This wheel has an obstacle in its middle. A fixed plastic tower, 7.2 mm across at its foot, stands on the wheel's own axis, and the pinion that the wheel must turn begins only at the tower's top.

Heights are from the top face of the gear underneath. The tower ends at 4.15. The pinion has 11 teeth of module 0.3, shift 0.7, ground down to 3.7 mm across from 4.15 to 6.5, where its full teeth form a shoulder; its roots are 2.97 mm across. Above that, another wheel turns at 6.85.

The driver stands 9.3 mm away: 11 teeth, module 0.3, shift 0.55, reaching up to 1.9. From there up, on the driver's axis, a pinion 7.0 mm across turns. Ratio about 4.5. At stall the driver presses with 51 N, and the wheel passes on 0.35 N m. Greased; 50,000 a year.

Teeth low down and a hub high up, with a tower between them, make this a bell. The toothed rim is 1.2 mm thick and lies between the gear below and the pinion above, with 0.35 mm to each. It has 49 teeth, for 4.45:1, and a shift of 0.563 spreads them to the 9.3 mm centres.

The bell is 9.8 mm outside and 7.7 mm inside. That clears the tower by at least 0.25 mm a side and the neighbouring pinion by 0.9 mm, and leaves a wall of 1.05 mm.

A 2 mm web closes the top. Its hole is broached to the pinion's tooth shape, tight on the tips by 0.02 mm, so teeth carry the torque rather than friction. The hole clears the pinion's roots, and its countersunk mouth faces up, where the pinion enters.

It is turned from 16MnCr5 bar in two set-ups, hobbed and case-hardened. The teeth are 0.06 mm thin for backlash.

The part in CadQuery (millimetres):

```python
"""Second wheel. The bell-shaped wheel.

Its origin is the middle of its underside, 0.35 above the top face of the gear underneath; the constants in _Z are heights from the servo's base.
"""

import math
import cadquery as cq

LEAD_IN = 0.3
PRESSURE_ANGLE = 20
WHEEL_2 = dict(module=0.3, teeth=49, shift=0.563, backlash=0.06, topping=0.1)
PINION_2 = dict(module=0.3, teeth=11, shift=0.7, topping=0.1)
END_PLAY = 0.15
GEAR_GAP = END_PLAY + 0.2  # between gears that pass each other: 0.2 is left when a shaft has floated
WHEEL_1_T = 0.8
WHEEL_2_T = 1.2
OUTPUT_WHEEL_T = 4.6
WHEEL_1_Z = 24.5
WHEEL_2_Z = WHEEL_1_Z + WHEEL_1_T + GEAR_GAP
OUTPUT_Z = WHEEL_2_Z + WHEEL_2_T + GEAR_GAP  # the third pinion begins here too
WHEEL_3_Z = OUTPUT_Z + OUTPUT_WHEEL_T + GEAR_GAP
BELL_D, BELL_BORE, BELL_WEB = 9.8, 7.7, 2.0  # the second wheel's hub, which covers the tower
BELL_TOP = WHEEL_3_Z - GEAR_GAP
STUB_2_D, STUB_2_BORE = 3.7, 3.1  # a pinion's teeth are ground down to d where its wheel sits; the wheel's bore clears their roots
FLANK_PLAY, MOUTH, MOUTH_ANGLE = 0.03, 0.3, 120  # in a wheel's toothed hole, filled with retaining compound; its countersink, over the stub
LIGHT_PRESS = 0.02


def polar(radius, degrees):
    return radius * math.cos(math.radians(degrees)), radius * math.sin(math.radians(degrees))


def funnel(d, z, lead_in, angle):
    """The lead-in of a bore of d: its mouth lies at z, and it narrows downward."""
    depth = lead_in / math.tan(math.radians(angle / 2))
    return cq.Workplane(obj=cq.Solid.makeCone(d / 2 + lead_in, d / 2, depth, cq.Vector(0, 0, z), cq.Vector(0, 0, -1)))


def tip_d(module, teeth, shift, topping):
    return module * (teeth + 2 + 2 * shift - 2 * topping)


def root_d(module, teeth, shift):
    return module * (teeth - 2.5 + 2 * shift)


def flank(module, teeth, shift, backlash, outside):
    """Points up one flank, from root to tip, as (radius, degrees from the middle of the tooth)."""
    pressure = math.radians(PRESSURE_ANGLE)
    base, root = module * teeth / 2 * math.cos(pressure), root_d(module, teeth, shift) / 2
    half = (math.pi / 2 + 2 * shift * math.tan(pressure) - backlash / module) / teeth + math.tan(pressure) - pressure
    first, last = (math.sqrt(max((r / base) ** 2 - 1, 0)) for r in (root, outside / 2))
    rolls = [first + (last - first) * math.sqrt(k / 4) for k in range(5)]
    involute = [(base * math.hypot(1, t), math.degrees(half - t + math.atan(t))) for t in rolls]
    return [(root, involute[0][1])] * (root < base) + involute


def toothed(module, teeth, shift, backlash=0, topping=0, outside=None):
    """The outline of an involute gear with one tooth on +x; outside cuts the teeth down to that diameter."""
    side = flank(module, teeth, shift, backlash, outside or tip_d(module, teeth, shift, topping))
    pitch = 360 / teeth
    (root, foot), tip = side[0], side[-1][0]
    outline = cq.Workplane("XY").moveTo(*polar(root, -foot))
    for k in range(teeth):
        middle = k * pitch
        rise = [polar(r, middle - a) for r, a in side]
        fall = [polar(r, middle + a) for r, a in reversed(side)]
        if len(side) > 5:
            outline = outline.lineTo(*rise[1])
        outline = (
            outline.spline(rise[-4:], includeCurrent=True)
            .threePointArc(polar(tip, middle), fall[0])
            .spline(fall[1:5], includeCurrent=True)
        )
        if len(side) > 5:
            outline = outline.lineTo(*fall[5])
        outline = outline.threePointArc(polar(root, middle + pitch / 2), polar(root, middle + pitch - foot))
    return outline.close()


def toothed_hole(mate, stub_d, stub_bore, length):
    """The hole for a pinion's stub: tight on the tips, free on the flanks and countersunk at its mouth."""
    return (
        toothed(**mate, backlash=-FLANK_PLAY, outside=stub_d - LIGHT_PRESS)
        .extrude(length)
        .union(cq.Workplane("XY").circle(stub_bore / 2).extrude(length))
        .union(funnel(stub_bore - MOUTH, length, (stub_d - stub_bore) / 2 + MOUTH, MOUTH_ANGLE))
    )


height = BELL_TOP - WHEEL_2_Z
result = (
    cq.Workplane("XY")
    .circle(BELL_D / 2)
    .extrude(height)
    .faces(">Z")
    .edges()
    .chamfer(LEAD_IN)
    .union(toothed(**WHEEL_2).extrude(WHEEL_2_T))
    .cut(cq.Workplane("XY").circle(BELL_BORE / 2).extrude(height - BELL_WEB))
    .cut(toothed_hole(PINION_2, STUB_2_D, STUB_2_BORE, height))
)
```
